If a drive fails to stop, the bridge of a gantry stage runs into a rubbery pad at the end of its rail, and this part holds the pad. It bolts to the end face of an aluminium base; take x outward from the rail's middle, y inward from that face, z up from the base's underside. The base's upper end spans x -23 to 19 and tops out at z 175, with M6 threads at x -14 and 10, z 162. Below z 152 a motor's recess opens inward of x -13 and must stay open. The pad, 36 mm wide and 16 mm high, sits at z 212 about x -2, with its back at y 14 and M4 screws 16 mm apart. It passes on up to 4.4 kN, outward. Two such corners per stage make 60 a year; the other two are of the opposite hand.

The blow lands 50 mm above the screws and tries to tip the stop off the base. So I run its plate down to z 126, where the lower edge bears on the end face. About that edge the two screws hold 4,400 × 86 / 36 = 10.5 kN, or 5.3 kN each, which stainless M6 screws of class 80 stand.

The plate is 19 mm thick. Its weakest section is through the counterbored screw holes: 4,400 × 50 N·mm on about 1,345 mm³ gives 164 MPa, against 240 for 6061-T6. Above the base it thickens to 33 mm with a 14 mm lip over the base's top, which brings the pad to its place.

One lower corner is cut away to follow the motor's recess. That cut gives the part its hand. I mill it from plate in two set-ups. The screw heads are sunk 6.5 mm, so nothing stands out at the end, and the pad's M4 threads are 11 mm deep.

CAD program (build123d, mm):

```python
"""Y stop mirrored."""

from build123d import *

REAR = (0, 1, 0)
FRONT = (0, -1, 0)
BELOW = (Align.CENTER, Align.CENTER, Align.MAX)


def row(count, pitch, middle=0):
    return [middle + (k - (count - 1) / 2) * pitch for k in range(count)]


PITCH = {3: 0.5, 4: 0.7, 5: 0.8, 6: 1, 10: 1.5, 16: 2, 20: 2.5}
CLEARANCE = {3: 3.4, 4: 4.5, 5: 5.5, 6: 6.6}
COUNTERBORE = {4: 8, 5: 10, 6: 11}
BASE_H = 175
WALL_IN = -23
TRACK_SEAT = -13
BAND_OUT = 19
RECESS_HIGH = 152
PAD_T = 16
PAD_HOLES = row(2, 16)
STOP_T, STOP_LIP, STOP_LOW, STOP_TOP = 19, 14, 126, 220
Y_PAD_Z = STOP_TOP - PAD_T / 2  # the pad's middle; its top is flush with the stop's
STOP_MID = (WALL_IN + BAND_OUT) / 2
STOP_HOLES, STOP_SINK = [(x, 162) for x in row(2, 24, STOP_MID)], 6.5
EAR_R = 3.5


def on(points, out):
    """Places on a face, with z pointing out of it."""
    return [Plane(origin=p, z_dir=out).location for p in points]


def block(x0, x1, y0, y1, z0, z1, mode=Mode.ADD):
    with Locations(((x0 + x1) / 2, (y0 + y1) / 2, (z0 + z1) / 2)):
        Box(abs(x1 - x0), abs(y1 - y0), abs(z1 - z0), mode=mode)


def drilled(points, out, d, deep):
    with Locations(*on(points, out)):
        Cylinder(d / 2, deep, align=BELOW, mode=Mode.SUBTRACT)


def tapped(points, out, m, deep, pilot=None):
    """A thread, and its tap drill four pitches deeper or as deep as given."""
    drilled(points, out, m - PITCH[m], pilot or deep + 4 * PITCH[m])
    drilled(points, out, m, deep)


def counterbored(points, out, m, deep, sink):
    drilled(points, out, CLEARANCE[m], deep)
    drilled(points, out, COUNTERBORE[m], sink)


def make_y_stop():
    with BuildPart() as stop:
        block(WALL_IN, BAND_OUT, 0, STOP_T, STOP_LOW, STOP_TOP)
        block(WALL_IN, BAND_OUT, -STOP_LIP, 0, BASE_H, STOP_TOP)
        with BuildSketch(Plane.XZ):  # follows the track's recess
            with Locations((TRACK_SEAT, RECESS_HIGH)):
                RectangleRounded(40, 40, EAR_R, align=Align.MAX)
        extrude(amount=-STOP_T, mode=Mode.SUBTRACT)
        counterbored([(x, STOP_T, z) for x, z in STOP_HOLES], REAR, 6, STOP_T, STOP_SINK)
        tapped([(STOP_MID + x, -STOP_LIP, Y_PAD_Z) for x in PAD_HOLES], FRONT, 4, 11, STOP_LIP + STOP_T)
    return stop.part


stop = make_y_stop()
with BuildPart() as other:
    mirror(stop, about=Plane.XZ)

result = other.part
```
